Users bolt their tools to this last part of a robot arm, often many times. Its front must follow ISO 9409-1-31.5-4-M5: a Ø40 h8 spigot, a Ø20 recess, and four M5 threads and a Ø5 pin hole on a Ø31.5 circle. That face lies 16 mm in front of a reducer's Ø44 output. The output has six M3 threads on the same Ø31.5 circle, at 72, 108, 162, 198, 252 and 288° from a Ø5 dowel that stands 5 mm proud. The fixed reducer case is 3 mm behind the output's face, and has a notch that is in line with the dowel when the joint stands at zero. The load is 140 N at 100 mm in front, and up to 30 N m of twist. The place is wet and dusty. 300 are made each year.

Eleven holes share one Ø31.5 circle, so the part is mostly about fitting them in. The M5 threads go at 45° and every 90° from there, 27° from the nearest M3 screw. That leaves 1.9 mm between an M5 thread and a 6 mm counterbore. The pin hole at 0° goes right through, and its inner end takes the reducer's dowel.

Thin walls and threads in constant use call for steel: 42CrMo4, turned from both ends, with all holes made in one clamping, then tumbled and nickel-plated against the wet.

A Ø48 rim reaches 2 mm back over the output and centres on its Ø44. It stays 1 mm clear of the fixed case. The six M3 screws, of class 12.9, hold 6 × 3.9 kN × 0.15 × 15.75 mm = 55 N m by friction, above the 30 N m of twist. Their counterbores are 5 mm deep, so the heads lie below the face and the tool lies flat. A notch in the rim marks zero.

CAD program (CadQuery, mm):

```python
"""Tool flange."""

import math
import cadquery as cq

WRIST_LENGTH = 100
LEAD_IN = 0.5
MARK_WIDTH, MARK_LENGTH = 2, 9.5  # the zero marks are as wide as the cutter
PITCH = {3: 0.5, 4: 0.7, 5: 0.8, 6: 1, 8: 1.25, 10: 1.5, 12: 1, 16: 1.5, 20: 1.5}
CLEAR = {3: 3.4, 4: 4.5, 5: 5.5, 6: 6.6, 8: 9, 10: 11}
HEAD = {3: 5.5, 4: 7, 5: 8.5, 6: 10, 8: 13, 10: 16}
R6_OUT_Z, R6_OUT_D, R6_OUT_PCD = 33, 44, 31.5  # size 14
OUTPUT_PILOT = 2
NOSE_X = -51
FLANGE_D, FLANGE_STEP = 48, 8
ISO_SPIGOT, ISO_RECESS, ISO_PCD, ISO_PIN = 40, 20, 31.5, 5  # ISO 9409-1-31.5-4-M5
FLANGE_FIXING = (72, 108, 162, 198, 252, 288)


def polar(r, angle):
    return r * math.cos(math.radians(angle)), r * math.sin(math.radians(angle))


def ring(pcd, n, start=0):
    """Points on a bolt circle; n is a count or a list of angles."""
    angles = [start + 360 * k / n for k in range(n)] if isinstance(n, int) else n
    return [polar(pcd / 2, a) for a in angles]


def tapped(m, depth):
    """What a blind tapped hole takes away, with its mouth at the origin."""
    core = round(m - PITCH[m] + 0.04, 1) / 2
    end = -(depth + 2 * PITCH[m])
    wall = [(0, 0), (m / 2, 0), (m / 2, -depth), (core, -depth), (core, end), (0, end - 0.364 * core)]
    return cq.Workplane("XZ").polyline(wall).close().revolve(360, (0, 0), (0, 1))


FLANGE_LENGTH = WRIST_LENGTH + NOSE_X - R6_OUT_Z  # from the reducer's output face
_nose = (ISO_SPIGOT - 0.02) / 2
FLANGE_PROFILE = [
    (0, 0),
    (R6_OUT_D / 2, 0),
    (R6_OUT_D / 2, -OUTPUT_PILOT + 0.3),
    (R6_OUT_D / 2 + 0.3, -OUTPUT_PILOT),
    (FLANGE_D / 2, -OUTPUT_PILOT),
    (FLANGE_D / 2, FLANGE_STEP - 1),
    (FLANGE_D / 2 - 1, FLANGE_STEP),
    (_nose, FLANGE_STEP),
    (_nose, FLANGE_LENGTH - LEAD_IN),
    (_nose - LEAD_IN, FLANGE_LENGTH),
    (ISO_RECESS / 2 + LEAD_IN, FLANGE_LENGTH),
    (ISO_RECESS / 2, FLANGE_LENGTH - LEAD_IN),
    (ISO_RECESS / 2, FLANGE_LENGTH - 5),
    (0, FLANGE_LENGTH - 5),
]

flange = cq.Workplane("XZ").polyline(FLANGE_PROFILE).close().revolve(360, (0, 0), (0, 1))

# fixing screws
flange = (
    flange.copyWorkplane(cq.Workplane("XY", origin=(0, 0, FLANGE_LENGTH)))
    .pushPoints(ring(R6_OUT_PCD, FLANGE_FIXING))
    .cboreHole(CLEAR[3], HEAD[3] + 0.5, 5)
)

# tool screws
tool_screw = tapped(5, 8)
for x, y in ring(ISO_PCD, 4, 45):
    flange = flange.cut(tool_screw.translate((x, y, FLANGE_LENGTH)))

# tool pin
flange = (
    flange.copyWorkplane(cq.Workplane("XY", origin=(0, 0, FLANGE_LENGTH)))
    .pushPoints(ring(ISO_PCD, 1))
    .hole(ISO_PIN, FLANGE_LENGTH + 0.5)  # its inner end takes the output's dowel
)

# J6 zero: a half-round notch that runs back from the face
flange = flange.cut(
    cq.Workplane("XY", origin=(FLANGE_D / 2, 0, FLANGE_STEP)).circle(MARK_WIDTH / 2).extrude(-MARK_LENGTH)
)

result = flange
```
